Inner half of an overload clutch in a camera's tilt drive: it must let the head slip when someone pushes it. Distances in mm along the tilt axis from the neck's middle.
- Sits on a fixed 8 mm stub that ends at 39.6.
- Carries a phosphor-bronze worm wheel whose inside is a cone, half angle 20°, radius 10.5 at 31.6 and 11.8 at its outer face at 35.1. The wheel's web lies inward of 31.6.
- Springs press the wheel outward on to this part with 140 N.
- A 3 x 22 cross pin through the stub at 36.8 must hold it both axially and against turning.
- Slip at about 0.6 N m, greased; the drive itself gives up to 0.48 N m.
- It must not jam after months at rest.
- 2,000 a year.

The slip torque follows from the cone: 140 N x 0.0112 m x 0.13 / sin 20° = 0.6 N m with greased friction of 0.13. A friction angle of about 7° is far below the 20° half angle, so the wheel always comes free.

I turn it from 6061 bar, cone and bore in one chucking so that they run true, and hard anodise it because soft aluminium would wear against bronze. The cone starts at 31.9, 0.3 mm clear of the wheel's web, so the flanks carry the load and not the face. It runs on to 35.4, just past the wheel, and then straight to 36.8. The bore is 8.1 mm, free on the stub.

Across the back a slot 3.03 wide and 1.5 deep takes half of the cross pin. The pin so carries thrust and torque together, and the springs keep the cone seated on it without a screw.

CAD program (FreeCAD, mm):

```python
"""Clutch cone."""

import FreeCAD as App
import Part
from FreeCAD import Vector
from math import radians, tan

SLIP = 0.03
TILT_BORE = 8
WORM_X = 32.6
TILT_WHEEL_W = 5
TILT_WHEEL_WEB = 1.5
CONE_R, CONE_ANGLE, CONE_GAP, CONE_PLAY = 10.5, 20, 0.3, 0.1  # its radius at the wheel's web, its half angle
CROSS_PIN_D = 3
CROSS_PIN_X = 36.8
TILT_WHEEL_X = WORM_X - TILT_WHEEL_W / 2


def lean(depth, angle):
    return depth * tan(radians(angle))


def turned(*corners):
    """The solid that the outline (radius, z) sweeps round z."""
    points = [Vector(r, 0, z) for r, z in corners]
    face = Part.Face(Part.makePolygon(points + points[:1]))
    return face.revolve(Vector(0, 0, 0), Vector(0, 0, 1), 360)


def cone_r(z):
    return CONE_R + lean(z - TILT_WHEEL_X - TILT_WHEEL_WEB, CONE_ANGLE)


def cone_outline():
    """(radius, z) from the small end."""
    small, large = TILT_WHEEL_X + TILT_WHEEL_WEB + CONE_GAP, TILT_WHEEL_X + TILT_WHEEL_W + CONE_GAP
    return [(cone_r(small) - 0.3, small), (cone_r(small + 0.3), small + 0.3), (cone_r(large), large), (cone_r(large), CROSS_PIN_X)]


outline, bore = cone_outline(), (TILT_BORE + CONE_PLAY) / 2
cone = turned(*outline, (bore, CROSS_PIN_X), (bore, outline[0][1] + 0.3), (bore + 0.3, outline[0][1]))
slot_l, slot_w, slot_h = 3 * CONE_R, CROSS_PIN_D + SLIP, CROSS_PIN_D / 2
cone = cone.cut(Part.makeBox(slot_l, slot_w, slot_h, Vector(-slot_l / 2, -slot_w / 2, CROSS_PIN_X - slot_h)))

result = cone
Part.show(result)
```
